- Outer skin of a motor housing. It closes four finned corners into air ducts that are open at the front end, where hands can reach the edge.
- Datum: housing's axis and front face; x across, y up, z rearward.
- Housing: flats 90 wide, 93.95 from the axis on top and 93.3 on the other sides; fins reach 116 on the diagonals. A shallow relief runs along the bottom.
- Castings meet the housing at z 0 and 298. Their outline is 190 square, corners bevelled 19 and blended R13.5. The skin must continue their outline. The front one is necked to Ø188 at z 0, with a bridge 16 wide in the middle of each side; its square corners end at z -24, which leaves the ducts open.
- Top: power connector 90 square, centred at z 244.5, over an 85 square gasket; signal connector with Ø19 gasket at x -28, z 181.
- Side at x negative: Ø19 screw head at y -25, z 282.
- Yearly need: 400.

The skin only guides air, so 1 mm DC01 sheet is enough. It is laser cut flat, folded to the bevelled square in eight bends of 45° and welded. A press brake does this with a plain radius punch, so there is no press tool to pay for; the last bend stays a little open to free the punch, and the seam is pulled shut for the weld.

The outline is the castings' own: 190 square, bevel 19, R13.5. Inside, it lies 0.05 off the housing's top flat and 0.7 off the others, so only the top needs to fit closely when it slides on. The single seam runs along the bottom, over the relief, with 0.2 mm for the weld to fill.

The length is 297.7, which leaves 0.3 between the castings. The power connector gets an 86 mm square window: its gasket drops through, and the connector's rim lands on the sheet and clamps it. The signal gasket and the screw head get 20 mm holes. The front edge and the round holes are broken by 0.3, because hands meet them.

The part in FreeCAD (millimetres):

```python
"""Jacket."""

import math
import FreeCAD as App
import Part
from FreeCAD import Vector

SIDE = 190
BEVEL = 19
BLEND = 13.5
SHIELD_L = 42
REAR_X = 340
HOUSING_L = REAR_X - SHIELD_L
SHEET_T = 1
SHEET_END_GAP = 0.3
SEAM_GAP = 0.2  # the weld fills it
JACKET_BREAK = 0.3  # on the edges that a hand meets: the jacket's front end, at the air outlets, and its two round holes
PEG_X = 324
PEG_Y = -25
PEG_D = 19
POWER_X = 286.5
POWER_WINDOW = 86
SIGNAL_X = 223
SIGNAL_Y = -28
SIGNAL_GASKET_D = 19


def square(length, grow=0.0):
    """The motor's bevelled square, larger all round by grow."""
    h = SIDE / 2 + grow
    c = h - (BEVEL + grow * (2 - math.sqrt(2)))
    points = [(h, -c), (h, c), (c, h), (-c, h), (-h, c), (-h, -c), (-c, -h), (c, -h)]
    wire = Part.makePolygon([Vector(x, y, 0) for x, y in points + points[:1]])
    prism = Part.Face(wire).extrude(Vector(0, 0, length))
    corners = [e for e in prism.Edges if e.BoundBox.ZLength > length / 2]
    return prism.makeFillet(BLEND + grow, corners)


PEG_SEAT_D = PEG_D + 1
SIGNAL_HOLE = SIGNAL_GASKET_D + 1


def sleeve(length):
    """A folded sheet sleeve with its welded seam underneath."""
    seam = Part.makeBox(SEAM_GAP, 4 * SHEET_T, length, Vector(-SEAM_GAP / 2, -SIDE / 2 - 2 * SHEET_T, 0))
    return square(length).cut(square(length, -SHEET_T)).cut(seam)


JACKET_L = HOUSING_L - SHEET_END_GAP
JACKET_HOLES = (
    (Vector(SIGNAL_Y, SIDE / 2, SIGNAL_X - SHIELD_L), Vector(0, -1, 0), SIGNAL_HOLE),
    (Vector(-SIDE / 2, PEG_Y, PEG_X - SHIELD_L), Vector(1, 0, 0), PEG_SEAT_D),
)

jacket = sleeve(JACKET_L)
front = [e for e in jacket.Edges if abs(e.CenterOfMass.z) < 1e-4 and e.Length > 2 * SHEET_T]
jacket = jacket.makeChamfer(JACKET_BREAK, front)

window = Part.makeBox(
    POWER_WINDOW, 2 * SHEET_T, POWER_WINDOW,
    Vector(-POWER_WINDOW / 2, SIDE / 2 - 2 * SHEET_T, POWER_X - SHIELD_L - POWER_WINDOW / 2),
)
window = window.makeFillet(3, [e for e in window.Edges if e.BoundBox.YLength > SHEET_T and e.Length < 3 * SHEET_T])
jacket = jacket.cut(window)

for seat, inward, d in JACKET_HOLES:
    sink_r = d / 2 + JACKET_BREAK
    jacket = jacket.cut(Part.makeCylinder(d / 2, 2 * SHEET_T, seat, inward))
    jacket = jacket.cut(Part.makeCone(sink_r, 0, sink_r, seat, inward))

result = jacket
Part.show(result)
```
